Four air windows in the left flank of a drone's plastic canopy, between 205 mm ahead of the hull's centre and 150 mm behind it, need a screen that keeps leaves and twigs out and lets air through. At 89 mm above the canopy's lower edge, the flank stands 93 mm from the centreline at 235 mm ahead, 122 at 153 ahead, 139 at the centre and 143 at 156 behind; amidships it leans in by 12 mm over the next 19 mm of height. A raised bead arches over the screen from 243 mm ahead to 186 mm behind, with its feet 77 mm and its inner crown 113 mm above that edge; expect sun, rain and 200 aircraft a year.

The screen has to lie on a doubly curved flank, so it is moulded to that shape as a skin 1.6 mm thick, with 0.2 mm left under it for glue. ASA stands the sun and bonds to a plastic canopy.

Its outline stays 1.8 mm inside the bead's arch. Nineteen slots at a pitch of 20 mm, 13.5 mm wide in front and 12 behind, leave bars of 6.5 to 8 mm. They lean 8 mm over a height of 38 mm. A rim of about 2 to 3.5 mm along the arch and a sill of 3 to 4 mm tie the bars together. All slots run straight in one direction, sideways, so a plain two-part mould can form them without slides. Their walls and the screen's outer edge, about 2 mm deep, would drag on the steel if they were straight, so they have about 1° of draft: the slots narrow outward and the edge widens, and the screen draws off the mould's inner half. As the flank stands further out toward the tail, this draft also makes the rear slots the narrower ones.

The slots alone stop only large leaves: small ones, and twigs thinner than 13.5 mm in front and 12 behind, still pass. The canopy's designer is therefore asked to glue stainless mesh with openings of 2 mm inside the canopy across all four windows. It laps each window by at least 2 mm, and goes in before the rain duct behind them. With wire of 0.5 mm it is 64% open, and as the bars already cover about 38% of the windows, about 40% of their area stays open to the air. Without this mesh the screen misses its need and must not be used.

CAD program (build123d, mm):

```python
"""Left grille. x runs to the left from the centreline, y to the rear from the hull's centre, z up; the canopy's lower edge is at z = 542."""

import functools
from build123d import *

BOND = 0.1
HULL_PLAN = [((0, -338), (0, -324), (0, -200)), ((33, -335), (30, -320), (22, -198)), ((60, -320), (54, -305), (40, -189)),
             ((81, -288), (74, -277), (51, -171)), ((107, -255), (96, -243), (57, -149)), ((132, -218), (116, -204), (60, -124)),
             ((145, -168), (128, -158), (62, -96)), ((163, -112), (136, -106), (63, -66)), ((193, -64), (141, -62), (63, -40)),
             ((217, -30), (144, -29), (63, -20)), ((223, 0), (146, 0), (63, -2)), ((217, 30), (148, 29), (63, 16)),
             ((196, 64), (150, 62), (62, 34)), ((175, 112), (152, 110), (61, 54)), ((165, 168), (151, 164), (58, 74)),
             ((149, 221), (136, 213), (53, 92)), ((118, 260), (108, 250), (45, 106)), ((82, 290), (75, 277), (34, 115)),
             ((43, 308), (39, 294), (18, 120)), ((0, 313), (0, 299), (0, 122))]
HULL_ROWS = [(542, 0, 0, 0), (560, 1, 0, 0), (578, 2, 0, 0), (595, 3, 0, 0), (604, 3, 0.16, 0), (608, 2, 0.55, 0), (614, 1, 0.94, 0),
             (631, 0, 1, 0.08), (650, 0, 1, 0.22), (668, 0, 1, 0.43), (680, 0, 1, 0.7), (685, 0, 1, 1)]
SKIRT_Z = HULL_ROWS[0][0]
CROWN_Z = HULL_ROWS[-1][0]
GRILLE_ARCH, GRILLE_SILL = [(-243, 619), (-215, 642), (-170, 653), (-100, 655), (0, 653), (100, 648), (158, 639), (186, 619)], 619
GRILLE_SPAN = (80, 160)
GRILLE_T = 1.6
GRILLE_LEAN = 0.8  # of each side, from the middle of the span to either end: about 1 degree of draft
LOUVRES, LOUVRE_Y, LOUVRE_PITCH, LOUVRE_W = 19, -204, 20, 13
UP = (0, 0, 1)


def hull_stations():
    """Skirt, foot and crown all round the hull, and the skirt's inward direction."""
    plan = [[Vector(*p) for p in station] for station in HULL_PLAN]
    plan += [[Vector(-p.X, p.Y) for p in station] for station in plan[-2:0:-1]]
    return [(*station, Vector(UP).cross(plan[(i + 1) % len(plan)][0] - plan[i - 1][0]).normalized()) for i, station in enumerate(plan)]


def faired(rows):
    """The rows, rounded into a smooth run of three sections a row."""
    beyond = lambda end, near: [2 * a - b for a, b in zip(end, near)]
    rows = [beyond(*rows[:2]), *rows, beyond(*rows[:-3:-1])]
    weights = lambda t: ((1 - t) ** 3, 3 * t**3 - 6 * t**2 + 4, 3 * (t + t**2 - t**3) + 1, t**3)
    spots = [(k, step / 3) for k in range(len(rows) - 3) for step in range(3)] + [(len(rows) - 4, 1)]
    return [[sum(w * v for w, v in zip(weights(t), column)) / 6 for column in zip(*rows[k:k + 4])] for k, t in spots]


def closed_curve(points):
    return Wire([Edge.make_spline(points, periodic=True, parameters=list(range(len(points) + 1)))])


@functools.cache
def hull_skin(offset=0):
    """The hull as one loft through level sections, grown or shrunk by offset."""
    grid = [[skirt + inward * lean + (foot - skirt) * a + (crown - foot) * b + Vector(0, 0, z) for skirt, foot, crown, inward in hull_stations()]
            for z, lean, a, b in faired(HULL_ROWS)]
    sections = []
    for k, row in enumerate(grid):
        below, above = grid[max(k - 1, 0)], grid[min(k + 1, len(grid) - 1)]
        points = [p + (row[(i + 1) % len(row)] - row[i - 1]).cross(above[i] - below[i]).normalized() * offset for i, p in enumerate(row)]
        if k in (0, len(grid) - 1):
            points = [Vector(p.X, p.Y, CROWN_Z + offset if k else SKIRT_Z + min(offset, 0)) for p in points]
        sections.append(closed_curve(points))
    return Solid.make_loft(sections)


def overlay(blank, thickness):
    """What of the blank lies as a skin on the canopy."""
    with BuildPart() as part:
        add(blank)
        add(hull_skin(thickness + 2 * BOND), mode=Mode.INTERSECT)
        add(hull_skin(2 * BOND), mode=Mode.SUBTRACT)
    return part.part


def grille_outline(grow=0, drop=0):
    (y0, z0), *middle, (y1, z1) = GRILLE_ARCH
    with BuildSketch() as sketch:
        with BuildLine():
            Spline((y0 - 1.5 * grow, z0 - drop), *[(y, z + grow) for y, z in middle], (y1 + 1.5 * grow, z1 - drop))
            Line((y1 + 1.5 * grow, z1 - drop), (y0 - 1.5 * grow, z0 - drop))
        make_face()
    return sketch.sketch


def drafted_outline(grow, sill, lean):
    """The outline right across the span, down to a sill. It widens outward; with a negative lean it narrows."""
    with BuildPart() as part:
        for x, s in zip(GRILLE_SPAN, (-lean, lean)):
            with BuildSketch(Plane.YZ.offset(x)):
                add(grille_outline(grow + s, 2))
        loft(ruled=True)
        split(bisect_by=Plane((sum(GRILLE_SPAN) / 2, 0, sill), z_dir=(lean, 0, (GRILLE_SPAN[1] - GRILLE_SPAN[0]) / 2)))
    return part.part


def louvre(y):
    """One slot between the sill and the rim; it narrows outward."""
    with BuildPart() as slot:
        for x, s in zip(GRILLE_SPAN, (GRILLE_LEAN, -GRILLE_LEAN)):
            with BuildSketch(Plane.YZ.offset(x)):
                Polygon((y - 6.6 - s, GRILLE_SILL), (y - 6.6 + LOUVRE_W + s, GRILLE_SILL), (y + 2 + LOUVRE_W + s, CROWN_Z - 25), (y + 2 - s, CROWN_Z - 25), align=None)
        loft(ruled=True)
        add(drafted_outline(-4.4, GRILLE_SILL + 3, -GRILLE_LEAN), mode=Mode.INTERSECT)
    return slot.part


def grille_blank():
    """Drafted so that it draws off the mould's inner half."""
    louvres = [louvre(LOUVRE_Y + k * LOUVRE_PITCH) for k in range(LOUVRES)]
    with BuildPart() as blank:
        add(drafted_outline(-1.8, GRILLE_SILL, GRILLE_LEAN))
        add(louvres, mode=Mode.SUBTRACT)
    return blank.part


@functools.cache
def make_left_grille():
    return overlay(grille_blank(), GRILLE_T)


result = make_left_grille()
```
